Three like joints form a robot arm's wrist, and each needs this housing, 60 a year. It holds motor and gear, and grips the next link at right angles. Heights in mm run along the joint's axis from its crossing with that link's axis. Below: a bearing ring 60 x 10 from -41 to -31, a clamp ring at -42 with six M3 screws on a 68 circle, and a gear ring 50 x 6 seated at -4.5 with six M3 on 44. Above: a 26 x 5 bearing from 0, a 50 x 8 stator from 10, a shield at 25 with four M3 on 61, and a 78 mm cap on a seam that crosses at 26 and rises 26 degrees toward the link. The link ends in a 60 mm spigot, up to 11 long, with an O-ring, six radial M4 threads and a 3 mm pin hole, 5.5 inside the outlet's face at 49.5. Wires pass between cap and link. Worst bending is 25 N m, in rain.

Size matters most here, since the arm carries each wrist at the end of its reach. A356, sand cast with a core for the wires, gives a 78 mm barrel with a 3.5 mm wall at the cap and a 75 mm outlet. Only seats, faces and holes are machined.

One wall, 9.5 mm thick, parts gear from motor and carries the gear ring's screws and the front bearing.

A flange with axial M4 screws, their heads 9 mm wide, would need a wider outlet than 75 mm. Instead the link's spigot goes into a socket 11 mm deep, and six countersunk M4 screws pull the 7.5 mm wall onto it. Friction then carries the 25 N m, so the bore is held to H6 with only 0.02 mm of nominal play. A reamed hole takes the pin that sets the angle. The mouth opens at 20 degrees, so that the O-ring isn't cut.

The part in FreeCAD (millimetres):

```python
"""Wrist housing."""

import math
import FreeCAD as App
import Part
from FreeCAD import Vector

X, Y, Z = Vector(1, 0, 0), Vector(0, 1, 0), Vector(0, 0, 1)
PITCH = {2: 0.4, 2.5: 0.45, 3: 0.5, 4: 0.7, 5: 0.8, 6: 1, 8: 1.25, 10: 1.5, 14: 2}
TAP_DRILL = {2.5: 2.05, 3: 2.5, 4: 3.3, 5: 4.2, 6: 5, 8: 6.8, 10: 8.5, 14: 12}
CLEAR = {2.5: 2.9, 3: 3.4, 3.5: 4, 4: 4.5, 5: 5.5, 6: 6.6, 8: 9, 10: 11, 14: 15}
SINK = {2.5: 5.6, 3: 6.72, 4: 8.96, 5: 11.2}  # heads to ISO 10642
LEAD_IN = 0.5  # chamfer on spigots and bores
BOND_PLAY = 0.05  # round a bonded seat
CLOSE_PLAY = 0.03


def holes(places, d, depth):
    """Like holes. Each place lies on the face, with its z pointing out of the material."""
    tool = Part.makeCylinder(d / 2, depth, Vector(0, 0, -depth))
    return [tool.transformed(place.toMatrix()) for place in places]


def tapped(places, m, depth):
    return holes(places, m, depth) + holes(places, TAP_DRILL[m], depth + 3 * PITCH[m])


def clearance(places, m, depth):
    """Countersunk clearance holes."""
    d, sink = CLEAR[m], SINK[m]
    height = (sink - d) / 2 + 0.7
    cone = Part.makeCone(d / 2 - 0.2, sink / 2 + 0.5, height, Vector(0, 0, 0.5 - height))
    return holes(places, d, depth) + [cone.transformed(place.toMatrix()) for place in places]


def bolt_circle(d, count, z, start=0.0, up=True):
    return [App.Placement(Vector(), App.Rotation(Z, start + 360 * k / count))
            * App.Placement(Vector(d / 2, 0, z), App.Rotation(X, 0 if up else 180)) for k in range(count)]


def radial_place(d, z, angle=0):
    return (App.Placement(Vector(), App.Rotation(Z, angle))
            * App.Placement(Vector(d / 2, 0, z), App.Rotation(Y, 90)))


def radial_ring(d, count, z):
    """Places round a cylinder, looking outward, half a step off the x axis."""
    return [radial_place(d, z, 360 * (k + 0.5) / count) for k in range(count)]


PILLARS, PILLAR_BOSS = 4, 9  # they carry shield, board and cap
SOCKET_LEAD = 1.5
SEAL_LEAD_ANGLE = 20  # to ISO 3601-2; the edges of lead-ins and cross holes are polished round, and the ring goes in with a lubricant that dries off
SEAL_LEAD_SLOPE = math.tan(math.radians(SEAL_LEAD_ANGLE))

d = 78  # barrel
wall = 3.5  # at the cap's seam
end = -45  # clamp ring's outer face
ring_t = 3
ring_circle = 68
seam = 26  # where the cap's seam crosses the axis
slant = 26  # of the seam, which rises toward the outlet
top = 57
outlet_d = 75
outlet_x = 49.5
spigot_d = 60
spigot_l = 11
m = 3  # screws of rings, flanges and circular splines
count = 6
cavity_d = 54  # behind the spigot
core_d = 62  # metal left round the gear
bearing = (35, 60, 10)  # crossed roller: bore, outside, width
plate_t = 2
cup_l = 18.5  # flexspline's length to the circular spline
link_screw = (4, 5.5)  # clamps a socket on its spigot: size, distance from the socket's face
link_pin = (3, 14)  # clocks a spigot in its socket: diameter, length
spline = (50, 6, 44, 6)  # circular spline: outside, width, bolt circle, screws
rotor_bearing = (17, 26, 5)  # bore, outside, width
front_z = 0  # front rotor bearing
motor = (50, 35, 26, 8, 4)  # stator outside, stator bore, rotor bore, stack, end winding
pillar_circle = 61

# The levels along the axis, from the output up.
face = end + ring_t  # housing's end
bearing_z = face + 1
hub_z = bearing_z + bearing[2]
boss_z = hub_z + plate_t
spline_z = boss_z + cup_l
wall_z = spline_z + spline[1]
floor_z = front_z + rotor_bearing[2]
stack_z = floor_z + 1 + motor[4]
stack_top = stack_z + motor[3]
deck_z = stack_top + motor[4] + 3
room_d = d - 2 * wall
collar_d = room_d - 1  # where the housing rises inside the cap
lip_d = rotor_bearing[1] - 3  # against an outer ring


def pillars(z):
    return bolt_circle(pillar_circle, PILLARS, z, 180 / PILLARS)


def ring_screws(z):
    return bolt_circle(ring_circle, count, z, 180 / count, up=False)


def spline_screws(z):
    return bolt_circle(spline[2], spline[3], z, 180 / spline[3], up=False)


def socket_holes(outlet_face):
    """Countersunk screws and one dowel round a socket that takes a spigot; the place lies on its face and looks out. Their heads show"""
    size, inset = link_screw
    depth = (outlet_d - spigot_d) / 2 + 0.5
    places = [outlet_face * place for place in radial_ring(outlet_d, count, -inset)]
    pin = outlet_face * radial_place(outlet_d, -inset)
    return clearance(places, size, depth) + holes([pin], link_pin[0], depth)


def housing_bores():
    """Diameter and the level of its floor: from the output's end, and from the cap's end."""
    gear_bores = [(bearing[1], hub_z), (spline[0] + 4, spline_z), (spline[0], wall_z), (lip_d, front_z)]
    motor_bores = [(room_d, deck_z), (motor[0] + BOND_PLAY, stack_z), (motor[0] - 2, floor_z), (rotor_bearing[1] + CLOSE_PLAY, front_z)]
    return gear_bores, motor_bores


def housing_holes():
    ring_taps = tapped(ring_screws(face), m, 2 * m + 2.5)
    spline_taps = tapped(spline_screws(wall_z), m, 2 * m + 1)
    pillar_taps = tapped(pillars(deck_z), 3, 8.5)
    outlet_face = App.Placement(Vector(outlet_x, 0, 0), App.Rotation(Y, 90))
    return ring_taps + spline_taps + pillar_taps + socket_holes(outlet_face)


def outlet_cavity(length):
    """The cored way from the outlet up to the cap."""
    cavity = Part.makeCylinder(cavity_d / 2, length, Vector(), X)
    cavity = cavity.cut(Part.makeCylinder(core_d / 2, d, Vector(0, 0, -d / 2)))
    for place in pillars(-d / 2):
        cavity = cavity.cut(Part.makeCylinder(PILLAR_BOSS / 2, d, place.Base))
    return cavity


def housing():
    part = Part.makeCylinder(d / 2, top - face, Vector(0, 0, face))
    above_seam = Part.makeBox(4 * d, 4 * d, 4 * d, Vector(-2 * d, -2 * d, 0))
    seam_plane = App.Placement(Vector(0, 0, seam), App.Rotation(Y, -slant))
    part = part.cut(above_seam.transformed(seam_plane.toMatrix()))
    part = part.fuse(Part.makeCylinder(collar_d / 2, deck_z)).removeSplitter()
    part = part.fuse(Part.makeCylinder(outlet_d / 2, outlet_x, Vector(), X)).removeSplitter()

    gear_bores, motor_bores = housing_bores()
    for bore, floor in gear_bores:
        part = part.cut(Part.makeCylinder(bore / 2, floor - face, Vector(0, 0, face)))
    for bore, floor in motor_bores:
        part = part.cut(Part.makeCylinder(bore / 2, top - floor, Vector(0, 0, floor)))
    for (bore, _), mouth in ((gear_bores[0], face), (gear_bores[2], spline_z)):
        part = part.cut(Part.makeCone(bore / 2 + LEAD_IN, bore / 2, LEAD_IN, Vector(0, 0, mouth)))
    for (bore, _), mouth in ((motor_bores[1], deck_z), (motor_bores[3], floor_z)):
        part = part.cut(Part.makeCone(bore / 2, bore / 2 + LEAD_IN, LEAD_IN, Vector(0, 0, mouth - LEAD_IN)))

    part = part.cut(outlet_cavity(outlet_x))
    # The room for a spigot
    r = spigot_d / 2
    part = part.cut(Part.makeCylinder(r, spigot_l, Vector(outlet_x - spigot_l, 0, 0), X))
    part = part.cut(Part.makeCone(r, r + SOCKET_LEAD * SEAL_LEAD_SLOPE, SOCKET_LEAD, Vector(outlet_x - SOCKET_LEAD, 0, 0), X))
    for hole in housing_holes():
        part = part.cut(hole)
    return part.removeSplitter()


result = housing()
Part.show(result)
```
